An overhung wheel for 800 kg has to be bolted to its drive shaft so that it can be changed from outside. With the shaft's shoulder as zero and outward positive, the shaft's seat is 28.04 mm and ends at 27 mm, with an 8 × 7 × 22 mm key centred at 14 mm and an end washer that needs a face at 28 mm; the gear case ends at −2 mm, and the wheel's 9 mm disc must stand at 18 mm, with a 42 mm centre bore and five 13 mm holes on a 72 mm circle. The hub carries 7.8 kN upward, 2.35 kN sideways at 112.5 mm radius and up to 365 N m, on washed floors; 400 are made a year.

Everything the wheel takes passes through this short piece, so I turn it from hardened and tempered 42CrMo4 and blacken it. Blackening alone would not keep rust off on washed floors, so the flange's edge and back and the collar are also coated with protective wax before the wheel goes on, as its rim then hides them. The flange's outer face is kept free of wax, because the disc is clamped there; the pilot's bare end is coated last, once the wheel is bolted on.

The flange is 98 mm across and 12 mm thick. Five M12 threads go right through it for studs, so each has one diameter of engagement, and 7 mm of steel remains outside them. At 365 N m each stud's share is 365 / 0.036 / 5 = 2.0 kN, which the clamped disc carries by friction.

A 41.95 mm pilot centres the wheel and runs on to the end washer. On the inner side a 46 mm collar reaches the shaft's shoulder and keeps the flange 8 mm from the gear case.

The bore is 28 mm, so the shaft is pressed in by 0.04 mm. Counting the hub as only 42 mm across, that fit holds roughly 325 N m at a friction of 0.12. The key, in a 3.3 mm deep keyway, takes the rest.

The model, in build123d:

```python
"""Wheel hub. z runs inward along the axle, and the shaft's shoulder is at z = -6: a place p mm outward from the shoulder is at z = -6 - p."""

from math import cos, radians, sin
from typing import NamedTuple
from build123d import *

EDGE = 0.5  # lead-in on turned edges
SLIP = 0.05  # play of a spigot, taken off the shaft
PITCH = {3: 0.5, 4: 0.7, 5: 0.8, 6: 1, 8: 1.25, 10: 1.5, 12: 1.75}  # ISO 261
ON_Z = Vector(0, 0, 1)
HANGING = (Align.CENTER, Align.CENTER, Align.MAX)


class Profile(NamedTuple):
    """Corners (diameter, z) of a round piece, z rising. A third number is a radius, or 0 for a sharp edge."""
    outside: list
    inside: list = []


class Holes(NamedTuple):
    """Like holes, with their mouths at points, on a face that looks along out."""
    points: list
    out: Vector
    d: float
    depth: float
    kind: str = "drill"  # drill, flat (a flat floor), tap or ream
    through: bool = False
    counterbore: tuple = ()  # diameter, depth
    fine: float = 0  # pitch, if not coarse
    countersink: float = 0  # diameter, at 90 degrees

    @property
    def pitch(self):
        return self.fine or PITCH[self.d]

    @property
    def core(self):
        return round(self.d - self.pitch + 0.01, 1)


class Key(NamedTuple):
    """DIN 6885 A parallel key, on the +x side of its shaft."""
    width: float
    height: float
    length: float
    sunk: float  # into the shaft
    room: float  # into the hub


def polar(r, angle, z=0):
    return Vector(r * cos(radians(angle)), r * sin(radians(angle)), z)


def circle_of(count, d, z, first=0):
    return [polar(d / 2, first + 360 * k / count, z) for k in range(count)]


def steps(start, *seats):
    """Corners of a stepped outline; each seat is (diameter, where it ends)."""
    corners = []
    for d, end in seats:
        corners += [(d, start), (d, end)]
        start = end
    return corners


def section(profile, edge=EDGE):
    """Half section in the XZ plane, with every square outside edge chamfered."""
    inside = profile.inside or [(0, profile.outside[0][1]), (0, profile.outside[-1][1])]
    corners = [*profile.outside, *reversed(inside)]
    points, rounds = [], []
    for before, corner, after in zip(corners[-1:] + corners, corners, corners[1:] + corners[:1]):
        a, p, b = (Vector(c[0] / 2, c[1]) for c in (before, corner, after))
        come, go = (p - a).normalized(), (b - p).normalized()
        if len(corner) == 2 and edge and p.X and come.cross(go).Z > 0.99 and min((p - a).length, (b - p).length) > 1.9 * edge:
            points += [p - come * edge, p + go * edge]
        else:
            points.append(p)
        if len(corner) == 3 and corner[2]:
            rounds.append((p, corner[2]))
    with BuildSketch(Plane.XZ) as half:
        Polygon(*points, align=None)
        for p, radius in rounds:
            fillet(half.vertices().sort_by_distance(p)[0], radius)
    return half.sketch


def drill(*patterns):
    for holes in patterns:
        with Locations(*[Plane(p, z_dir=holes.out) for p in holes.points]):
            Cylinder(holes.d / 2, holes.depth, align=HANGING, mode=Mode.SUBTRACT)
            if holes.kind == "tap" and not holes.through:
                Cylinder(holes.core / 2, holes.depth + 3 * holes.pitch, align=HANGING, mode=Mode.SUBTRACT)
            if holes.counterbore:
                Cylinder(holes.counterbore[0] / 2, holes.counterbore[1], align=HANGING, mode=Mode.SUBTRACT)
            if holes.countersink:
                Cone(0, holes.countersink / 2, holes.countersink / 2, align=HANGING, mode=Mode.SUBTRACT)


def cut_keyway(key, bore_d, z0, z1):
    with Locations((0, 0, z0)):
        Box(bore_d / 2 + key.room, key.width, z1 - z0, align=(Align.MIN, Align.CENTER, Align.MIN), mode=Mode.SUBTRACT)


KEY_8 = Key(8, 7, 22, 4, 3.3)
C_WEB = (-33, -24)
C_PILOT_D = 42
C_STUDS = 5
C_STUD_CIRCLE = 72
C_STUD_FIRST = 186
C_HUB_ENDS, C_HUB_BORE, C_HUB_FLANGE = (-34, -6), 28, -12
# Blackened, then waxed where it stays bare; the flange's outer face is kept free of wax, as the disc is clamped there
C_HUB = Profile(steps(C_HUB_ENDS[0], (C_PILOT_D - SLIP, C_WEB[1]), (98, C_HUB_FLANGE), (46, C_HUB_ENDS[1])), steps(C_HUB_ENDS[0], (C_HUB_BORE, C_HUB_ENDS[1])))
C_HUB_HOLES = Holes(circle_of(C_STUDS, C_STUD_CIRCLE, C_WEB[1], C_STUD_FIRST), -ON_Z, 12, 12, "tap", True)

with BuildPart() as hub:
    revolve(section(C_HUB), Axis.Z)
    cut_keyway(KEY_8, C_HUB_BORE, *C_HUB_ENDS)
    drill(C_HUB_HOLES)

result = hub.part
```
